Five horizontal members in a welded cabinet frame each fill the 808 mm between posts or side rails of 50 mm square steel tube; at 40 cabinets a year that makes 200, and one design should serve all five places. Two of them carry a vacuum chamber, estimated at 290 kg with its fittings and load, on 20 mm steel bosses that stand upright through the rail, 384 mm either side of its middle; one boss may take half the weight, 1.4 kN (290 x 9.81 / 2). A third carries a light drip tray on two M6 screws in one side face, at half height and 200 mm either side of the middle.

The rail has to join tubes that are 50 mm square, so it is the same tube, 50 x 50 x 3 mm in S235, sawn to 808 mm. Its faces then lie flush with its neighbours', and it welds to them readily.

Each chamber load acts only 20 mm from the rail's end. The bending moment is 28 N m (1.4 kN x 20 mm), which gives about 5.5 MPa where the boss holes weaken the tube (28 N m / 5.1 cm³). Strength therefore doesn't call for a heavier section.

The 20 mm holes go through both walls, so that a boss can be welded in at top and bottom. In the three rails without bosses, the same holes let hot air out during welding. Two M6 threads in one side take the drip tray; the 3 mm wall gives them three turns, enough for a light tray. Identical rails cost two unused threads in most places, but can't be mixed up.

The model, in build123d:

```python
"""Cross rail."""

from build123d import *

X, Y, Z = Vector(1, 0, 0), Vector(0, 1, 0), Vector(0, 0, 1)
BOTH = (-1, 1)
WIDTH = 914
SKIN = 1.5
TUBE = 50
TUBE_WALL = 3
TUBE_R = 6
SKIN_PLAY = 1.5
FRAME_X = WIDTH / 2 - SKIN - SKIN_PLAY
INNER_X = FRAME_X - TUBE
BOSS_D = 20
LUG_X = 384
DRIP_SCREW = 200


def at(point, z=Z, x=None):
    """The place at a point whose z axis runs along z."""
    z = Vector(z)
    x = x if x is not None else Y if abs(z.X) > 0.999 else -X if z.Y > 0.999 else X
    return Plane(origin=point, x_dir=x, z_dir=z).location


def boss(d, places, way, length, mode=Mode.ADD):
    with Locations(*[at(place, way) for place in places]):
        Cylinder(d / 2, length, align=(Align.CENTER, Align.CENTER, Align.MIN), mode=mode)


def drill(d, places, way, depth):
    boss(d, places, way, depth, Mode.SUBTRACT)


def box_tube(size, plane, length):
    with BuildSketch(plane) as section:
        RectangleRounded(size, size, TUBE_R)
        RectangleRounded(size - 2 * TUBE_WALL, size - 2 * TUBE_WALL, TUBE_R - TUBE_WALL, mode=Mode.SUBTRACT)
    extrude(section.sketch, length)


with BuildPart() as rail:
    box_tube(TUBE, Plane.YZ.offset(-INNER_X), 2 * INNER_X)
    drill(BOSS_D, [(side * LUG_X, 0, TUBE / 2) for side in BOTH], -Z, TUBE)  # for the bosses under the chamber; weld vents in the other rails
    drill(6, [(side * DRIP_SCREW, TUBE / 2, 0) for side in BOTH], -Y, TUBE_WALL)  # the rearmost carries the drip tray

result = rail.part
```
